Pressing this lever home locks a drone's folding arm. It straddles a fin on the arm, 20 mm high with its outer corners rounded to 2 mm, and turns on a 6 mm pin, the datum; the fin's outer edge runs parallel to the arm, 10.5 mm outside the pin. A second 6 mm pin, 80 mm along the arm and 2 mm nearer the tube, joins it to two links that pull with about 800 N when shut. Their line then passes 3.7 mm from the datum pin, on the side that keeps the lever shut. The shut lever must stop on the fin's edge. A spring leaf 16 mm wide and 0.4 mm thick, with a 10 mm eye, stands with its near face 64 mm along from the datum and has to snap over part of the lever. Gloved hands work it, outdoors and wet. The yearly need is 1,200.

A lever that straddles a fin is a channel, so it is laser-cut from 2 mm 5052-H32, bent twice, and reamed in line through both cheeks. The cheeks stand 21.2 mm apart, 0.6 mm clear of the fin on each side.

Each cheek takes half of the 800 N on a 6 x 2 mm bearing area, or 33 MPa. The lever reaches 120 mm from its pivot. Holding 800 N at 3.7 mm makes 3 N m, so with the leaf lifted about 25 N at the end starts to open it.

The web begins 34 mm from the pivot, which leaves the pivot end open. A window in the web lets the spring leaf through. An 8 mm wide tooth in the window enters the leaf's eye by 1.6 mm, and a tab on the window's other side lands on the fin as the stop.

The model, in CadQuery:

```python
"""Lock handle, shut, in the arm's coordinates: x runs out along the arm, y toward the tube, and the datum pin stands along Z at (18, -44)."""

import cadquery as cq

SOCKET_END = 82
FIN_H = 20
FIN_V = -54.5
LOCK_PIN_D = 6
HANDLE_U, HANDLE_V, LINK_PIN = 18, -44, (98, -42)  # the shut handle lies 15 degrees past dead centre
HANDLE_LENGTH, HANDLE_T, HANDLE_WEB_START, HANDLE_PLAY, HANDLE_R = 120, 2, 34, 0.6, 7.5
CATCH_T = 0.4
CATCH_W = 16
CATCH_BITE = 1.6
CATCH_TOOTH = 8
HANDLE_WINDOW = (70, 85)


def handle_cheek():
    """One cheek in the arm's coordinates, down to where its bend begins."""
    low, end = FIN_V + HANDLE_T, HANDLE_U + HANDLE_LENGTH
    corners = [
        (HANDLE_U + HANDLE_WEB_START, low),
        (HANDLE_U - HANDLE_R, low),
        (HANDLE_U - HANDLE_R, HANDLE_V + HANDLE_R),
        (LINK_PIN[0], LINK_PIN[1] + HANDLE_R),
        (end, HANDLE_V + 4),
        (end, low),
    ]
    return (
        cq.Workplane("XY", origin=(0, 0, inner))
        .polyline(corners).close()
        .extrude(t)
        .edges("|Z and <X").fillet(7)
        .edges("|Z and >Y").fillet(20)
        .edges("|Z and >X").edges(">Y").fillet(4)
    )


def handle_window(half):
    """The opening in the web through which the catch stands, between its tooth and the tab that stops the handle."""
    (start, end), tab, flank = HANDLE_WINDOW, CATCH_W / 2, CATCH_TOOTH / 2
    tooth = SOCKET_END + CATCH_T - CATCH_BITE
    web_start = HANDLE_U + HANDLE_WEB_START
    corners = [
        (end, half), (end, flank), (tooth, flank),
        (tooth, -flank), (end, -flank), (end, -half),
        (start, -half), (start, tab), (web_start, tab), (web_start, half),
    ]
    return (
        cq.Workplane("XZ", origin=(0, FIN_V + HANDLE_T, 0))
        .polyline(corners).close()
        .extrude(2 * HANDLE_T)
    )


inner, t = FIN_H / 2 + HANDLE_PLAY, HANDLE_T
web_length = HANDLE_LENGTH - HANDLE_WEB_START

channel = (
    cq.Workplane("XY", origin=(HANDLE_U + HANDLE_WEB_START, FIN_V - t, 0))
    .box(web_length, 6 + t, 2 * (inner + t), centered=(False, False, True))
    .edges("|X and <Y").fillet(2 * t)
)
channel_inside = (
    cq.Workplane("XY", origin=(HANDLE_U + HANDLE_WEB_START, FIN_V, 0))
    .box(web_length, 6, 2 * inner, centered=(False, False, True))
    .edges("|X and <Y").fillet(t)
)
cheek = handle_cheek()
pin_holes = (
    cq.Workplane("XY")
    .pushPoints([(HANDLE_U, HANDLE_V), LINK_PIN])
    .circle((LOCK_PIN_D + 0.05) / 2)
    .extrude(FIN_H, both=True)
)

handle = (
    channel.cut(channel_inside)
    .union(cheek)
    .union(cheek.mirror("XY"))
    .cut(handle_window(inner + t))
    .cut(pin_holes)
)

result = handle
```
